Camera gimbals hang from a drone by a spigot, and this part grips it. Datum: the underside of the plate that it is screwed to, on the spigot's axis.

The spigot is 42 mm h11 and stops against the plate. Its groove, 4.2 wide and 4 deep, is centred 7 mm down. Three 3.4 mm holes in the plate lie at radius 24.25, at −70, 0 and 70 degrees.

A hand lever squeezes the part shut with 400 N through an M4 draw screw, which runs parallel to y at x −36, 6.5 mm down. Its washers bear at y ±7. A spring plunger with an M6 thread, 6 long, seats at y 27.5, and its 4 mm pin must reach the groove in case the lever is left open. The load is 6.5 kg, doubled in hard landings. 60 a year, used outdoors several times a day.

I make it a collar, 55 mm outside, 42 inside and 13 high, slit by 3 mm between two ears that carry the draw screw. It is milled from plate and then slit.

All three fixing screws sit on the half away from the slit, so the ears stay free to close. The collar is then weakest at the plunger's hole, which leaves 7 of its 13 mm. 400 N at a lever of 36 mm over about 49 mm³ is some 290 MPa, if no spigot supports it. 6061 yields near 275 and this flexes several times a day, so I choose 7075.

The wall is 6.5 mm thick, enough for M3 threads from above and the full 6 mm thread of the plunger. That sits 7 mm down, level with the groove. Its pin alone holds a doubled load of 128 N at 10 MPa of shear. A chamfer at the lower edge of the bore guides the spigot in.

The part in FreeCAD (millimetres):

```python
"""Payload ring. A slit collar for a gimbal's spigot, 42 h11 with a groove 4.2 wide and 4 deep for the lock pin; it hangs down from the origin."""

import math
import FreeCAD as App
import Part
from FreeCAD import Vector

CLEAR = {2: 2.2, 3: 3.4, 4: 4.5, 6: 6.6}
PITCH = {2: 0.4, 3: 0.5, 4: 0.7, 5: 0.8, 6: 1}
LEAD_IN = 0.5
THREAD_DEEP = {"key block": 6, "lid": 5.5, "brace": 8.5, "clamp": 6.5, "blade pin": 9, "post top": 8, "post foot": 7.5, "stem": 7.5, "ring": 7.5, "head block": 6}
RING_D, RING_BORE, RING_H, RING_EAR_Y, RING_SLIT, RING_SCREW_ANGLES = 55, 42, 13, 7, 3, (-70, 0, 70)
RING_SCREW_R = (RING_D + RING_BORE) / 4
CAM_AT = (-36, -16)
LOCK_Z = -7
EAR_FILLET = 3.2
DOWN = Vector(0, 0, -1)


def polar(r, angle):
    return r * math.cos(math.radians(angle)), r * math.sin(math.radians(angle))


def point_of(d):
    """Length of a 118 degree drill point."""
    return d / 2 / math.tan(math.radians(59))


def core_depth(m, deep):
    """How deep the core hole of a blind thread is drilled."""
    return deep + 2 * PITCH[m]


def tapped(m, deep, x, y):
    """A blind thread with its core hole, down from (x, y, 0)."""
    d, core = m - PITCH[m], core_depth(m, deep)
    thread = Part.makeCylinder(m / 2, deep, Vector(x, y, 0), DOWN)
    drill = Part.makeCylinder(d / 2, core - deep, Vector(x, y, -deep), DOWN)
    point = Part.makeCone(d / 2, 0, point_of(d), Vector(x, y, -core), DOWN)
    return thread.fuse(drill).fuse(point)


def plan():
    """The slit ring with its ear, as a face at z = 0."""
    ro, ri, half_slit = RING_D / 2, RING_BORE / 2, RING_SLIT / 2
    end_x = CAM_AT[0] - 7
    slit_x = -math.sqrt(ri ** 2 - half_slit ** 2)

    # fillet between the ear and the ring
    cy = RING_EAR_Y + EAR_FILLET
    centre = Vector(-math.sqrt((ro + EAR_FILLET) ** 2 - cy ** 2), cy, 0)
    on_ear = Vector(centre.x, RING_EAR_Y, 0)
    on_ring = centre * (ro / (ro + EAR_FILLET))
    way = (on_ear - centre) + (on_ring - centre)
    middle = centre + way * (EAR_FILLET / way.Length)

    def low(p):
        return Vector(p.x, -p.y, p.z)

    slit_in = Vector(slit_x, half_slit, 0)
    slit_out = Vector(end_x, half_slit, 0)
    corner = Vector(end_x, RING_EAR_Y, 0)
    curves = [
        Part.LineSegment(slit_in, slit_out),
        Part.LineSegment(slit_out, corner),
        Part.LineSegment(corner, on_ear),
        Part.Arc(on_ear, middle, on_ring),
        Part.Arc(on_ring, Vector(ro, 0, 0), low(on_ring)),
        Part.Arc(low(on_ring), low(middle), low(on_ear)),
        Part.LineSegment(low(on_ear), low(corner)),
        Part.LineSegment(low(corner), low(slit_out)),
        Part.LineSegment(low(slit_out), low(slit_in)),
        Part.Arc(low(slit_in), Vector(ri, 0, 0), slit_in),
    ]
    return Part.Face(Part.Wire([c.toShape() for c in curves]))


ring = plan().extrude(Vector(0, 0, -RING_H))

# lead-in at the foot of the bore, its seam turned into the slit
lead_in = Part.makeCone(RING_BORE / 2 + LEAD_IN, RING_BORE / 2, LEAD_IN, Vector(0, 0, -RING_H))
ring = ring.cut(lead_in.rotated(Vector(0, 0, 0), Vector(0, 0, 1), 180))

# lock pin
ring = ring.cut(Part.makeCylinder(6 / 2, RING_D, Vector(0, 0, LOCK_Z), Vector(0, 1, 0)))

for a in RING_SCREW_ANGLES:
    ring = ring.cut(tapped(3, THREAD_DEEP["ring"], *polar(RING_SCREW_R, a)))

# clamping screw through the ear
ring = ring.cut(Part.makeCylinder(CLEAR[4] / 2, 2 * RING_EAR_Y, Vector(CAM_AT[0], -RING_EAR_Y, -RING_H / 2), Vector(0, 1, 0)))

result = ring
Part.show(result)
```
